Three servos steer an underwater vehicle's fins, and one piece in its dry tail must align them with the fins' gears. With the hull's axis and a flat plate as datums, the output shafts point to starboard, port and down, 40 mm from the plate, with the cases' tops 40 mm from the axis. Each case is 20 x 41 x 26 mm, its output 10.5 mm from the far end. Its lugs rest 9 mm below the top, with holes at 48 x 10 mm. The plate offers M3 holes at radii of 23 mm (top) and 25 mm (135° and 225°). A gear tooth pushes with up to 133 N; backlash is 0.15 to 0.25 mm. Within 43 mm of the axis, the fins' gears start 61 mm from the plate. Cables pass along the axis, and three 3 mm motor leads at 48° from the top toward starboard and radius 24.5 mm. 100 a year.

Stiffness comes first, since any give under 133 N adds to the backlash. One block holds all three servos: a T of arms 26 mm wide, standing on a round flange 61 mm across. It is 59.5 mm long, which leaves 1.5 mm to the fins' gears. I print it in ASA on its flange, with five perimeters, so the walls round the screws are nearly solid. At a hundred a year a mould has no case.

Each pocket has 0.4 mm of play, but the servo butts on the wall at its output's end, so the distance to the fin's gear doesn't depend on that play. About 9 mm of material beyond each end of the pocket takes the 2.3 mm pilots for the lug screws. Slots open to the rim let a servo drop in with its lead and plug attached. A 16 mm hole runs along the axis for the bundle. The flange has pockets that keep three M3 nuts from turning, over 4 mm of plastic.

The model, in FreeCAD:

```python
"""Servo holder, drawn about the hull's axis: x to starboard, y up, z away from the plate, whose face lies at z = -53.5.

Clock angles run from the top toward starboard.
"""

import math
import FreeCAD as App
import Part
from FreeCAD import Vector

CLEARANCE = {2.5: 2.9, 3: 3.4, 4: 4.5, 5: 5.5, 6: 6.6}
FIN_Z = 24
FIN_CLOCKS = {"starboard fin": 90, "port fin": 270, "rudder": 180}
TAIL_SPIGOT = 60.5
PLATE_NOTCH = 7.5
MESH_SHIM = 0.5  # under each arm of the servo plate: peeled until a dial gauge shows 0.15 to 0.25 of backlash, and stuck to the notch with grease
MODULE = 1.25
DRIVE_TEETH = 24
FOLLOWER_TEETH = 36
GEAR_CENTRES = MODULE * (DRIVE_TEETH + FOLLOWER_TEETH) / 2
SERVO_Z, SERVO_TOP = FIN_Z - GEAR_CENTRES, 40
SERVO_CASE, SERVO_BACK = (20, 41, 26), -10.5  # low-profile standard servo: holes 48 x 10, 25-tooth spline
SERVO_TABS, SERVO_HOLES = (55, 6.5, 9), [(x, y) for x in (-5, 5) for y in (-14, 34)]
SERVO_LEAD_R, LEAD_SLOT, LEAD_HOLE, HARNESS_HOLE = 18, 4.6, 7, 16  # a servo drops in with its lead and plug on
HOLDER_Z, HOLDER_ARM, HOLDER_FLANGE = (PLATE_NOTCH - MESH_SHIM - TAIL_SPIGOT, 6), 26, (30.5, 4, 6.5)  # flange: radius, under the nuts, whole
HOLDER_SCREWS = ((0, 23), (135, 25), (225, 25))  # clock, radius
PHASE_WAY = (48, 24.5)
X, Z = Vector(1, 0, 0), Vector(0, 0, 1)
FLIP = App.Placement(Vector(), App.Rotation(X, 180))


def clock(angle, r):
    return r * math.sin(math.radians(angle)), r * math.cos(math.radians(angle))


def pos(x, y, z=0):
    return App.Placement(Vector(x, y, z), App.Rotation())


def axial(angle, r, z):
    return pos(*clock(angle, r), z)


def radial(angle, r, z=0):
    """A place on the hull at a clock angle: its Z points outward, its Y against the hull's z."""
    return App.Placement(Vector(), App.Rotation(Z, -angle)) * App.Placement(Vector(0, r, z), App.Rotation(X, -90))


def bore(d, depth, places):
    """Plain holes to cut, one at each place, from z = 0 down."""
    hole = Part.makeCylinder(d / 2, depth, Vector(0, 0, 0), Vector(0, 0, -1))
    return [hole.transformed(place.toMatrix()) for place in places]


SERVO_PLACES = [radial(angle, SERVO_TOP, SERVO_Z) for angle in FIN_CLOCKS.values()]


def lead_ways(z, depth):
    """Slots, open to the rim, for the servos' leads; a hole for the motor's leads."""
    r, inner, outer = LEAD_SLOT / 2, SERVO_LEAD_R - 1, 3 * SERVO_LEAD_R
    end = Part.Arc(Vector(-r, inner, z), Vector(0, inner - r, z), Vector(r, inner, z)).toShape()
    sides = Part.makePolygon([Vector(r, inner, z), Vector(r, outer, z), Vector(-r, outer, z), Vector(-r, inner, z)])
    slot = Part.Face(Part.Wire([end] + sides.Edges)).extrude(Vector(0, 0, depth))
    ways = []
    for angle in FIN_CLOCKS.values():
        ways.append(slot.rotated(Vector(0, 0, 0), Z, -angle))
    ways.append(Part.makeCylinder(LEAD_HOLE / 2, depth, Vector(*clock(*PHASE_WAY), z)))
    return ways


front, back = HOLDER_Z
width, length, height = SERVO_CASE
reach = SERVO_TOP - SERVO_TABS[2]

arms = Part.makeBox(2 * reach, HOLDER_ARM, back - front, Vector(-reach, -HOLDER_ARM / 2, front))
lower_arm = Part.makeBox(HOLDER_ARM, reach, back - front, Vector(-HOLDER_ARM / 2, -reach, front))
flange = Part.makeCylinder(HOLDER_FLANGE[0], HOLDER_FLANGE[2], Vector(0, 0, front))
holder = arms.multiFuse([lower_arm, flange]).removeSplitter()

# pockets for M3 nuts
corner = 2.9 / math.cos(math.radians(30))
hexagon = [Vector(corner * math.cos(math.radians(60 * i)), corner * math.sin(math.radians(60 * i)), 0) for i in range(6)]
nut = Part.Face(Part.makePolygon(hexagon + hexagon[:1])).extrude(Vector(0, 0, HOLDER_FLANGE[2]))
holder = holder.cut([nut.translated(Vector(*clock(*screw), front + HOLDER_FLANGE[1])) for screw in HOLDER_SCREWS])

# each servo butts on the wall at its output's end
servo = Part.makeBox(width + 0.4, length + 0.4, height + 0.3, Vector(-(width + 0.4) / 2, SERVO_BACK, -(height + 0.3)))
holder = holder.cut([servo.transformed(place.toMatrix()) for place in SERVO_PLACES])
holder = holder.cut(bore(2.3, 8.5, [place * pos(x, y, -SERVO_TABS[2]) for place in SERVO_PLACES for x, y in SERVO_HOLES]))
holder = holder.cut(bore(HARNESS_HOLE, back - front, [pos(0, 0, back)]))
holder = holder.cut(lead_ways(front, SERVO_Z - SERVO_BACK - length - front))
holder = holder.cut(bore(CLEARANCE[3], HOLDER_FLANGE[1], [axial(angle, r, front) * FLIP for angle, r in HOLDER_SCREWS]))

result = holder.removeSplitter()
Part.show(result)
```
